Two identical soft stops end the strokes of a small air cylinder with a 16 mm bore, at 180 cycles a minute. Please design one that suits both places.

Each sits in a groove 6.5 mm in diameter and 1.5 mm wide, one on a piston rod and one on a stud of the end cap. To get there it must pass over a 7.5 mm diameter. The faces that strike it are flat rings starting at about 8 mm diameter. The harder stop takes about 150 N. Air enters through a small hole in the bore wall right beside it and has to spread freely. Expect grease, -10 to 60 °C, and a need of 10,000 a year.

A plain flat ring does the job in both grooves: 6.5 mm bore and 1.5 mm thick, to match them. Fitting it over 7.5 mm stretches the bore by 15%, which rubber takes easily, and it then stays put without glue.

The outside is 12 mm. That leaves a 2 mm gap to the bore wall for the incoming air, and still gives a contact ring from 8 to 12 mm. Its area is 63 mm², so 150 N presses with 2.4 MPa.

I use urethane rubber of 90 Shore A, because it stands repeated blows and grease and gives only a little under that load. The shape has no third dimension to form, so it is cut from strip of the right thickness with a steel-rule die, a far cheaper tool than a mould.

The model, in FreeCAD:

```python
"""Bumper."""

import FreeCAD as App
import Part
from FreeCAD import Vector

BUMPER_D, BUMPER_BORE, BUMPER_T = 12, 6.5, 1.5  # one on the rod ends the opening stroke, one on the cap the closing stroke
outer_d = BUMPER_D
inner_d = BUMPER_BORE
thickness = BUMPER_T

ring = Part.makeCylinder(outer_d / 2, thickness)
ring = ring.cut(Part.makeCylinder(inner_d / 2, thickness + 2, Vector(0, 0, -1)))

result = ring
Part.show(result)
```
